On an overhead tool balancer, a 4.8 mm wire rope comes down through a slot in a cast floor. When it is wound in, a rubber buffer on the rope has to stop against something. That is the main duty of this guide half, which also lines the slot's inner side and its near end.
- Axes: x along the slot from the wound-in rope, y outward, z = 0 at the floor's underside.
- The slot is 12.5 mm wide, with end centres at x = 0 and 56, in a floor about 4 mm thick.
- Buffer: 33 mm across, centred on (0, 0), pressing up with 216 N at most. It must stop 10 mm below the floor.
- The mating half fills y above 3.5 from x = -3.9 to 60, and beyond that reaches down to y = -3.4.
- An M5 hole is provided at (-14, -3). The floor's rear edge runs at 45° through (-8, 14.5) and (-22, 0.5).
- The rope, with its hook, is already in place at fitting.
- Annual need 4,000; damp air, regular wiping.

An L-shaped plate does both jobs. Its long arm runs beside the rope at y = -3.5, and its short arm closes the slot's near end at x = -4. The wound-in rope has 1.6 mm to spare there. Because the L is open toward the mating half, it goes on sideways round a rope that already has its hook.

The plate is 10 mm thick, which puts the buffer's stop at the height asked for. Its underside is a closed skin of 2.5 mm, and the pockets above it open against the casting. The walls round them are mostly about 2 mm, so the part cools without deep sinks.

The screw stands partly above the buffer. I sink its seat 6.5 mm from below, so that the buffer lands on plastic and not on the screw's head. A lip 56 mm long and 4 mm high enters the slot, shields the rope from the cast edge and stops the plate from turning away from the rope on its one screw. Tightening the screw turns the plate the other way, and there the mating half's end, 0.1 mm off at y = -3.4, stops it. So both halves must be in place before the screw is tightened.

The material is moulded acetal, because the rope slides along it and damp does it no harm.

The model, in FreeCAD:

```python
"""Inner guide."""

import math

import FreeCAD as App
import Part
from FreeCAD import Vector

WALL = 4
SLOT_L = 56
GUIDE_T, GUIDE_SEAT, GUIDE_GAP = 10, 3.5, 3.5
INNER_GUIDE = dict(corners=[(72, -GUIDE_GAP), (-4, -GUIDE_GAP, 3), (-4, 14.5), (-8, 14.5), (-22, 0.5, 6), (-22, -11, 6), (63, -11, 4), (72, -4.4)],
                   pockets=[[(67, -6), (-4, -6), (-7, -3), (-9.5, -9), (62.5, -9)], [(-6, -1), (-6, 14), (-16, 4), (-10, 3)]], screw=(-14, -3), side=-1)


def outline(corners, z=0, inset=0):
    """A wire through counterclockwise corners (x, y) or (x, y, radius), moved inwards by inset."""
    points = [Vector(c[0], c[1], z) for c in corners]
    arcs, ends = [], []
    for i, c in enumerate(corners):
        before = (points[i] - points[i - 1]).normalize()
        after = (points[(i + 1) % len(points)] - points[i]).normalize()
        bend = before.cross(after).z  # negative at a concave corner
        corner = points[i] + (after - before) * (inset / bend)
        if len(c) == 3:
            radius = c[2] - math.copysign(inset, bend)
            half_turn = before.getAngle(after) / 2
            reach = radius * math.tan(half_turn)
            start, end = corner - before * reach, corner + after * reach
            middle = corner + (after - before).normalize() * (radius / math.cos(half_turn) - radius)
            arcs.append(Part.Arc(start, middle, end).toShape())
            ends.append((start, end))
        else:
            arcs.append(None)
            ends.append((corner, corner))
    edges = []
    for i, arc in enumerate(arcs):
        if arc:
            edges.append(arc)
        edges.append(Part.LineSegment(ends[i][1], ends[(i + 1) % len(ends)][0]).toShape())
    return Part.Wire(edges)


def tapered(corners, height, taper):
    """A solid from the outline at z = 0 to height, narrowing by taper degrees."""
    inset = abs(height) * math.tan(math.radians(taper))
    return Part.makeLoft([outline(corners), outline(corners, height, inset)], True, True)


def guide(corners, screw, pockets, side):
    """Half of the rope guide. A lip stands in the floor's slot, lines one side of it, and keeps the half from turning away from the rope."""
    half = tapered(corners, -GUIDE_T, 0.7)
    y = side * (GUIDE_GAP + 1.2)
    lip = [(0, y - 1.1, 0.8), (SLOT_L, y - 1.1, 0.8), (SLOT_L, y + 1.1, 0.8), (0, y + 1.1, 0.8)]
    half = half.fuse(tapered(lip, WALL, 1)).removeSplitter()
    for pocket in pockets:
        half = half.cut(tapered([(*corner, 0.5) for corner in pocket], 2.5 - GUIDE_T, 1))
    down = Vector(0, 0, -1)
    half = half.cut(Part.makeCone(2.75, 2.8, GUIDE_SEAT, Vector(*screw, 0), down))
    half = half.cut(Part.makeCone(5, 5.1, GUIDE_T - GUIDE_SEAT, Vector(*screw, -GUIDE_SEAT), down))
    return half.removeSplitter()


result = guide(**INNER_GUIDE)
Part.show(result)
```
